Behind a sewer robot's chassis hangs a slurry pump with its motor, 42 kg together. Two upright plates carry it; design that plate. y runs rearward and z up from the ground line.

The chassis' rear wall has its outer face at y 320 and is free from z 389 to 560. A 6 mm deck lies on top of both plates at z 530, from the wall to y 530, and is welded to them.

The pump stands on a round steel flange, 224 mm across. The middle of its underside is at y 698, z 616, and it rises 36° to the rear. A 100 mm inlet passes down between the plates, whose centre planes are 110 mm apart.

The pump's centre of mass is near y 610. Allow three times its weight for knocks. Nothing may reach beyond y 900. It works in sewage. We need 120 a year.

The load acts in the plate's own plane, so a flat 6 mm plate of S355 on edge is enough. It is laser-cut and welded to wall, deck and flange. At 6 mm thick, two plates leave 104 mm between them for the 100 mm inlet.

The root on the wall is 138 mm high, from z 392 to 530. Three times the weight is 1.24 kN. At 290 mm from the wall, half of it gives 180 N m a plate, or 9 MPa.

The narrowest place is the neck near y 560, about 45 mm high. The pump's mass stands only 50 mm behind it, so the same load gives about 15 MPa there. Large radii ease both corners of the neck.

The seat slopes at 36° and is 185 mm long, most of the flange's width. Behind it the plate runs on to y 866. Rims are broken by 0.4 mm.

CAD program (build123d, mm):

```python
"""Rack plate. Two of these carry the rear pump behind the chassis.

It is drawn flat: x here is the brief's y (rearward), y here is the brief's z (up), and z = 0 is the middle of the plate's thickness.
"""

import math
from build123d import *

EDGE_BREAK = 0.4  # chamfer on the cut rims; the plate is too long for the tumbler
PAN_Z = 380
PAN_REAR = 320
RACK_T = 6
RACK_TOP = 530
REAR_PUMP = (-212, 656, 674)
REAR_TILT = -36
CASING_LOW = -54
LINER_T = 8
FLANGE_T = 10
FLANGE_LOW = CASING_LOW - LINER_T - FLANGE_T


def polar(radius, degrees, centre=(0, 0)):
    return centre[0] + radius * math.cos(math.radians(degrees)), centre[1] + radius * math.sin(math.radians(degrees))


def outline(*corners):
    """A flat face through corners (x, y), or (x, y, radius) where one is rounded."""
    face = Face(Wire.make_polygon([c[:2] for c in corners]))
    for x, y, radius in (c for c in corners if len(c) > 2):
        face = face.fillet_2d(radius, [min(face.vertices(), key=lambda v: math.dist((v.X, v.Y), (x, y)))])
    return face if face.normal_at().Z > 0 else -face


def plate_rims(part, fits=()):
    """The cut edges of both faces of a plate in x and y, but for holes of the diameters in fits."""
    edges = [edge for face in part.faces().filter_by(Plane.XY) for edge in face.edges()]
    return [edge for edge in edges if not (edge.is_closed and round(2 * edge.radius, 1) in fits)]


def pump_side(centre, tilt, along, across):
    """(y, z) of a point so far along a pump's shaft and so far behind it."""
    return polar(across, -tilt, polar(along, 90 - tilt, centre[1:]))


seat = [pump_side(REAR_PUMP, REAR_TILT, FLANGE_LOW, across) for across in (80, -105)]
with BuildPart() as part:
    with BuildSketch():
        add(outline((PAN_REAR, PAN_Z + 12), (560, 488, 300), (866, 524, 6), (842, 660, 6), *seat, (560, RACK_TOP, 40), (PAN_REAR, RACK_TOP)))
    extrude(amount=RACK_T / 2, both=True)
    chamfer(plate_rims(part), EDGE_BREAK)

result = part.part
```
